- The hub joins a rubber tyre to the gearmotor of a small robot.
- Datum: the outer face of the motor's bulkhead, measured outward along the axle.
- Shaft: 8 mm across, ends at 14 mm, with a flat 1 mm deep along all of that length.
- Tyre: a solid ring 16 mm wide with a 43 mm bore, made to be stretched onto a 46 mm rim; 56 mm outside when fitted.
- A side sill stands at 30 mm. Inside it, a post's leg at 28 mm and the nuts on that leg at 26.5 mm reach over the tyre's rear edge. Hub and tyre must turn freely between these and the bulkhead.
- The hub must come off the shaft with a hand tool, with the tyre in place.
- Loads: 1.1 N m at most, in both directions; 24 N of weight, and 75 N when a hand strikes the robot's stop button.
- Indoors, on a clean table, at up to 200 rpm.
- Two a year.

For two round pieces turning is the plain choice. I take 6061-T6 bar, turn and ream the hub in one chucking so that rim and bore run true, then anodise it black.

The rim is 46 mm across and 16 mm wide, as the tyre asks, and the tyre's stretch alone holds it. Beside the rim is a boss, 20 mm across and 8 mm long. It gives an M4 set screw a place next to the tyre, where a key reaches it. The screw bears on the shaft's flat, so the 1.1 N m doesn't rely on friction round the shaft.

The hub is 24 mm long. Set 1 mm off the bulkhead it ends at 25 mm, which leaves 5 mm to the sill, 3 mm to the post's leg and 1.5 mm to its nuts, and 13 mm of shaft sits in the bore. Chamfers of 0.5 mm at the rim help the tyre on, and one at the bore's inner end leads in the shaft.

The model, in CadQuery:

```python
"""Wheel hub. z = 0 is the boss's free end, 1 mm outward of the bulkhead's outer face.
z (UP) runs outward along the axle; OUT points across it."""

import cadquery as cq

OUT = (0, 1, 0)
UP = (0, 0, 1)
TYRE_W = 16
RIM_D = 46
BOSS_D = 20
BOSS_L = 8
MOTOR_SHAFT_D = 8
EDGE = 0.5  # chamfer of turned pieces

hub = (
    cq.Workplane("XY")
    .circle(BOSS_D / 2)
    .extrude(BOSS_L)
    .faces(">Z")
    .workplane()
    .circle(RIM_D / 2)
    .extrude(TYRE_W)
    .faces(">Z")
    .workplane()
    .hole(MOTOR_SHAFT_D)
)
rim_edges = cq.selectors.RadiusNthSelector(-1)
end_edges = cq.selectors.StringSyntaxSelector("<Z")
hub = hub.edges(rim_edges + end_edges).chamfer(EDGE)

set_screw = (
    cq.Workplane(cq.Plane((0, 0, BOSS_L / 2), UP, OUT)).circle(4 / 2).extrude(BOSS_D)
)  # M4 set screw
hub = hub.cut(set_screw)

result = hub
```
